- Closes a servo's gear room and carries the servo in its mount.
- Datum: centre of the servo's underside. Joint with the section below: z 26.7, over a 37.94 × 17.94 mm lip, 2 mm high; M2 × 14 screws on 35.6 × 15.8.
- Mounting face z 29.7; M4 screws on 48.5 × 10. The 40 × 20 body passes the mount.
- Output wheel: 17.6 mm, x −10, z 29.6–34.1. Another, 15.06 mm at x 1, reaches z 37.0.
- Bearing 10 × 2.5 at x −10, top z 39.95, 0.15 end play, up to 416 N. A 5.99 mm shaft leaves upward through a 6 × 0.8 O-ring; horn from z 42.1.
- Bushes 3.82 mm (x 1) and 2.82 mm (x 10), 1.6 long, shoulders z 37.45.
- A 2.5 mm pin, 5.8 mm from the output axis, z 34.1–36.8, must stop 77° either side of −x, at 541 N.
- IP42. Yearly need: 1,500.

The 17.6 mm wheel inside a 20 mm body decides the walls: 1.0 mm each, which leaves 0.2 mm of air beside the teeth. Milled 6061-T6 allows that and gives firm seats for bearing and bushes. All seats are cut from inside, with the pilot room, in one set-up.

The bush seats are blind, 1.7 mm deep, so no hole opens to the weather. A panel raised 2 mm above the top face gives them depth and leaves 0.65 mm over them. A 7.4 mm gland squeezes the O-ring by 12%.

Two lugs stop the pin. Each is hollowed to 2.7 mm, so the pin meets a round seat and not an edge. The seat covers about 1.6 mm of the pin's width: 541 / (1.6 × 2.1) = 161 MPa. They suit a steady push, not repeated blows at speed.

The ears are 2.2 mm thick. Their 4.4 mm holes are slotted out to the tips.

CAD program (FreeCAD, mm):

```python
"""Top case."""

import math
import FreeCAD as App
import Part
from FreeCAD import Vector

CASE_L, CASE_W, CASE_H, CASE_R, END_R = 40, 20, 37.8, 2, 80  # END_R: the bow of both end walls
HIGH_JOINT_Z = 26.7
SEAM, EDGE, LEAD_IN = 0.15, 0.2, 0.3
PANEL_L, PANEL_W, PANEL_R, PANEL_H, BEVEL = 37, 17.6, 12, 2, 0.6
BOSS_D, BOSS_H, BOSS_EDGE = 13, 1.8, 0.4
PANEL_Z = CASE_H + PANEL_H
BOSS_Z = PANEL_Z + BOSS_H
EAR_L, EAR_W, EAR_T, EAR_R, EAR_Z, EAR_ROOT_R = 54.5, 18.4, 2.2, 2, 29.7, 1.7
MOUNT_X, MOUNT_Y, MOUNT_D, MOUNT_SLOT = 48.5, 10, 4.4, 2.6  # standard servo pattern, 48.5 x 10
SCREW_X, SCREW_Y = 35.6, 15.8
SCREW_CLEAR = 2.2
TOP_WALL, TOP_POST, TOP_R = 1, 5.1, 2.1  # gear room: wall, corner post along the diagonal, radius
# Gears: module, teeth
FIRST_PINION, SECOND_WHEEL = (0.3, 14), (0.3, 46)
THIRD_PINION, OUTPUT_WHEEL = (0.5, 10), (0.5, 34)


def centres(pinion, wheel):
    return pinion[0] * (pinion[1] + wheel[1]) / 2


OUTPUT_X = -10
CENTRE_X = OUTPUT_X + centres(THIRD_PINION, OUTPUT_WHEEL)
FAR_X = CENTRE_X + centres(FIRST_PINION, SECOND_WHEEL)
FIRST_LENGTH, THIRD_LENGTH = 3.1, 7.5
CENTRE_BUSH_D, FAR_BUSH_D = 3.8, 2.8
BUSH_FLANGE_T = 0.3
BUSH_SEAT = 1.7
END_PLAY = 0.15
THRUST_H = 0.2
DECK_Z = 25.9
FIRST_Z = DECK_Z + BUSH_FLANGE_T
THIRD_Z = FIRST_Z + FIRST_LENGTH + THRUST_H
GEAR_TOP_Z = THIRD_Z + THIRD_LENGTH
ROOF_Z = GEAR_TOP_Z + END_PLAY + BUSH_FLANGE_T
CEILING_Z, DOME_D, CHANNEL_D, CHANNEL_W, CHANNEL_Z = 37.1, 15.6, 10.6, 4.8, 38.8  # inside the top case
BEARING_D = 10
GLAND_D = 7.4
GLAND_H = 1.1
SHAFT_HOLE_D = 6.2
BEARING_FLOOR_Z = 40.1
STOP_R = 5.8
LUG_FROM, LUG_TO, LUG_Y, LUG_Z, LUG_R = -0.9, 2.2, 5.4, 34.4, 1.7  # the two lugs that stop the pin
CRADLE_D, CRADLE_ANGLE = 2.7, 76  # each lug is hollowed to the pin's round, which it meets 77 degrees from neutral
CORNERS = [(sx * SCREW_X / 2, sy * SCREW_Y / 2) for sx in (-1, 1) for sy in (-1, 1)]
CRADLES = [(OUTPUT_X - STOP_R * math.cos(math.radians(CRADLE_ANGLE)), side * STOP_R * math.sin(math.radians(CRADLE_ANGLE))) for side in (-1, 1)]


def rim_at(part, z):
    return [e for e in part.Edges if abs(e.CenterOfMass.z - z) < 1e-4]


def upright_edges(part):
    return [e for e in part.Edges if abs(e.tangentAt(e.FirstParameter).z) > 0.99]


def outline(z, *curves):
    """A closed wire at a height: two points make a line, three an arc."""
    edges = []
    for curve in curves:
        points = [Vector(x, y, z) for x, y in curve]
        edges.append((Part.Arc(*points) if len(points) == 3 else Part.LineSegment(*points)).toShape())
    return Part.Wire(edges)


def prism(wire, height):
    return Part.Face(wire).extrude(Vector(0, 0, height))


def case_outline(z, inset=0, r=CASE_R):
    """Straight sides and bowed ends."""
    end, y = CASE_L / 2 - inset, CASE_W / 2 - inset
    bow = END_R - inset
    bow_x = end - bow
    # Centre of the corner's round, its middle and its end on the bow
    cx, cy = bow_x + math.sqrt((bow - r) ** 2 - (y - r) ** 2), y - r
    middle = (math.atan2(cy, cx - bow_x) + math.pi / 2) / 2
    mx, my = cx + r * math.cos(middle), cy + r * math.sin(middle)
    tx, ty = bow_x + (cx - bow_x) * bow / (bow - r), cy * bow / (bow - r)
    return outline(
        z,
        [(tx, -ty), (end, 0), (tx, ty)],
        [(tx, ty), (mx, my), (cx, y)],
        [(cx, y), (-cx, y)],
        [(-cx, y), (-mx, my), (-tx, ty)],
        [(-tx, ty), (-end, 0), (-tx, -ty)],
        [(-tx, -ty), (-mx, -my), (-cx, -y)],
        [(-cx, -y), (cx, -y)],
        [(cx, -y), (mx, -my), (tx, -ty)],
    )


def make_room(z, height):
    """An eight-sided room that leaves a post for the screw in each corner."""
    x, y = CASE_L / 2 - TOP_WALL, CASE_W / 2 - TOP_WALL
    c = TOP_POST * math.sqrt(2) - 2 * TOP_WALL
    points = [(x, c - y), (x, y - c), (x - c, y), (c - x, y), (-x, y - c), (-x, c - y), (c - x, -y), (x - c, -y)]
    room = prism(Part.makePolygon([Vector(px, py, z) for px, py in points + points[:1]]), height)
    return room.makeFillet(TOP_R, upright_edges(room))


def panel_outline(z):
    end, y = PANEL_L / 2, PANEL_W / 2
    x = end - PANEL_R + math.sqrt(PANEL_R ** 2 - y ** 2)
    return outline(
        z,
        [(x, -y), (end, 0), (x, y)],
        [(x, y), (-x, y)],
        [(-x, y), (-end, 0), (-x, -y)],
        [(-x, -y), (x, -y)],
    )


def make_ears():
    ears = Part.makeBox(EAR_L, EAR_W, EAR_T, Vector(-EAR_L / 2, -EAR_W / 2, EAR_Z))
    ears = ears.makeFillet(EAR_R, upright_edges(ears))
    ears = ears.fuse(prism(case_outline(EAR_Z), EAR_T)).removeSplitter()
    roots = [
        e for e in upright_edges(ears)
        if abs(abs(e.CenterOfMass.y) - EAR_W / 2) < 1e-4 and abs(e.CenterOfMass.x) < CASE_L / 2
    ]
    return ears.makeFillet(EAR_ROOT_R, roots)


def make_stop_room():
    """The gear room at the height of the two stop lugs."""
    height = CEILING_Z - LUG_Z
    room = make_room(LUG_Z, height)
    for y in (-CASE_W / 2, LUG_Y):
        room = room.cut(Part.makeBox(LUG_TO - LUG_FROM, CASE_W / 2 - LUG_Y, height, Vector(OUTPUT_X + LUG_FROM, y, LUG_Z)))
    roots = [
        e for e in upright_edges(room)
        if abs(e.CenterOfMass.y) > LUG_Y + 1 and LUG_FROM - 0.01 < e.CenterOfMass.x - OUTPUT_X < LUG_TO + 0.01
    ]
    room = room.makeFillet(LUG_R, roots)
    for x, y in CRADLES:
        room = room.fuse(Part.makeCylinder(CRADLE_D / 2, height, Vector(x, y, LUG_Z)))
    return room.removeSplitter()


def dome_outline(z):
    r = DOME_D / 2
    return outline(
        z,
        [(CENTRE_X, -r), (FAR_X, -r)],
        [(FAR_X, -r), (FAR_X + r, 0), (FAR_X, r)],
        [(FAR_X, r), (CENTRE_X, r)],
        [(CENTRE_X, r), (CENTRE_X - r, 0), (CENTRE_X, -r)],
    )


def channel_outline(z):
    """A horseshoe that thins the roof round the two bush seats."""
    r = CHANNEL_D / 2
    inner, outer = r - CHANNEL_W / 2, r + CHANNEL_W / 2
    tip = CENTRE_X - CHANNEL_W / 2
    return outline(
        z,
        [(CENTRE_X, outer), (FAR_X, outer)],
        [(FAR_X, outer), (FAR_X + outer, 0), (FAR_X, -outer)],
        [(FAR_X, -outer), (CENTRE_X, -outer)],
        [(CENTRE_X, -outer), (tip, -r), (CENTRE_X, -inner)],
        [(CENTRE_X, -inner), (FAR_X, -inner)],
        [(FAR_X, -inner), (FAR_X + inner, 0), (FAR_X, inner)],
        [(FAR_X, inner), (CENTRE_X, inner)],
        [(CENTRE_X, inner), (tip, r), (CENTRE_X, outer)],
    )


def lead_in(d, x, z, width=LEAD_IN):
    """The cone that opens a bore's mouth, which looks down."""
    return Part.makeCone(d / 2 + width, d / 2, width, Vector(x, 0, z))


edge_z = CASE_H - EDGE * math.sqrt(3)
case = prism(case_outline(HIGH_JOINT_Z), edge_z - HIGH_JOINT_Z)
case = case.makeChamfer(SEAM, rim_at(case, HIGH_JOINT_Z))
case = case.fuse(Part.makeLoft([case_outline(edge_z), case_outline(CASE_H, EDGE, CASE_R - EDGE)], True, True))
panel = prism(panel_outline(CASE_H), PANEL_H)
case = case.fuse(panel.makeChamfer(BEVEL, rim_at(panel, PANEL_Z)))
boss = Part.makeCylinder(BOSS_D / 2, BOSS_H, Vector(OUTPUT_X, 0, PANEL_Z))
case = case.fuse(boss.makeChamfer(BOSS_EDGE, rim_at(boss, BOSS_Z)))

# Ears, with holes that are slotted out to the tips
case = case.fuse(make_ears()).removeSplitter()
for sx in (-1, 1):
    for sy in (-1, 1):
        x, y = sx * MOUNT_X / 2, sy * MOUNT_Y / 2
        slot_l = EAR_L - MOUNT_X
        case = case.cut(Part.makeCylinder(MOUNT_D / 2, EAR_T, Vector(x, y, EAR_Z)))
        case = case.cut(Part.makeBox(slot_l, MOUNT_SLOT, EAR_T, Vector(sx * EAR_L / 2 - slot_l / 2, y - MOUNT_SLOT / 2, EAR_Z)))

# Gear room, stop lugs and the dome under the panel
case = case.cut(make_room(HIGH_JOINT_Z, LUG_Z - HIGH_JOINT_Z))
case = case.cut(make_stop_room())
case = case.cut(prism(dome_outline(CEILING_Z), ROOF_Z - CEILING_Z))
case = case.cut(prism(channel_outline(ROOF_Z), CHANNEL_Z - ROOF_Z))

# Seats of the bearing (H7), the shaft's ring and the two bushes (H7)
for d, top in ((BEARING_D, BEARING_FLOOR_Z), (GLAND_D, BEARING_FLOOR_Z + GLAND_H), (SHAFT_HOLE_D, BOSS_Z)):
    case = case.cut(Part.makeCylinder(d / 2, top - CEILING_Z, Vector(OUTPUT_X, 0, CEILING_Z)))
for d, z in ((BEARING_D, CEILING_Z), (GLAND_D, BEARING_FLOOR_Z)):
    case = case.cut(lead_in(d, OUTPUT_X, z))
for x, d in ((CENTRE_X, CENTRE_BUSH_D), (FAR_X, FAR_BUSH_D)):
    case = case.cut(Part.makeCylinder(d / 2, BUSH_SEAT, Vector(x, 0, ROOF_Z)))
    case = case.cut(lead_in(d, x, ROOF_Z, SEAM))
for x, y in CORNERS:
    case = case.cut(Part.makeCylinder(SCREW_CLEAR / 2, BOSS_Z - DECK_Z, Vector(x, y, DECK_Z)))

result = case.removeSplitter()
Part.show(result)
```
